Each hatch of the survey boat is closed by two hand knobs, which screw into steel sockets on the raised rim. I need the piece under the rim that a socket is screwed into: four per boat, 600 a year, all alike.

Datum is the flat underside of the 3 mm ASA rim, on the socket's axis. The socket's M6 end comes through and stands 9 mm below it. At the tightest place the flat ends 3.6 mm from the axis; there the wall rounds off and falls away at 36° from upright. In the opposite direction the hatch opening cuts across at 28 mm, slanting 42° off square. The hatch seal pulls up with up to 100 N, and a hand turns the knob with about 1 N m. It is damp, and out of reach later.

The pull is easy, since it draws the piece up against the rim. Turning is the harder job: the piece must not spin when someone forces a knob, and there is hardly any room on one side.

So it is a short bar with its hole near one end. From the axis it reaches 3.5 mm towards the wall and 22 mm the other way, and that long arm gives the glue its leverage. At 12 mm width its corner just stays clear of the slanting opening.

The short end is sawn at 30° from upright, so it widens downward behind the falling wall. Right at the face only 0.5 mm stands beside the thread; at the bottom it is over 6 mm.

I use 6061 flat bar, 10 mm thick, tapped M6 right through, which takes all 9 mm of the socket's end. It is then anodised.

The model, in FreeCAD:

```python
"""Knob backing, drawn upside down: z = 0 is the face glued under the rim, on the socket's axis, and z runs down from it; the wall is towards -x."""

import math
import FreeCAD as App
import Part
from FreeCAD import Vector

BACKING_W = 12
SOCKET_SPIGOT = (6, 12)
KNOB_BACKING, KNOB_BACKING_T, KNOB_BACKING_BEVEL = (-3.5, 22), 10, 30  # its ends, from the socket; the short one is bevelled to lie in the rim's round


def rad(degrees):
    return math.radians(degrees)


def tan(degrees):
    return math.tan(rad(degrees))


short, long = KNOB_BACKING
y = -BACKING_W / 2
profile = Part.makePolygon([
    Vector(short, y, 0),
    Vector(long, y, 0),
    Vector(long, y, KNOB_BACKING_T),
    Vector(short - KNOB_BACKING_T * tan(KNOB_BACKING_BEVEL), y, KNOB_BACKING_T),
    Vector(short, y, 0),
])
block = Part.Face(profile).extrude(Vector(0, BACKING_W, 0))
hole = Part.makeCylinder(SOCKET_SPIGOT[0] / 2, KNOB_BACKING_T + 2, Vector(0, 0, -1))  # M6

result = block.cut(hole)
Part.show(result)
```
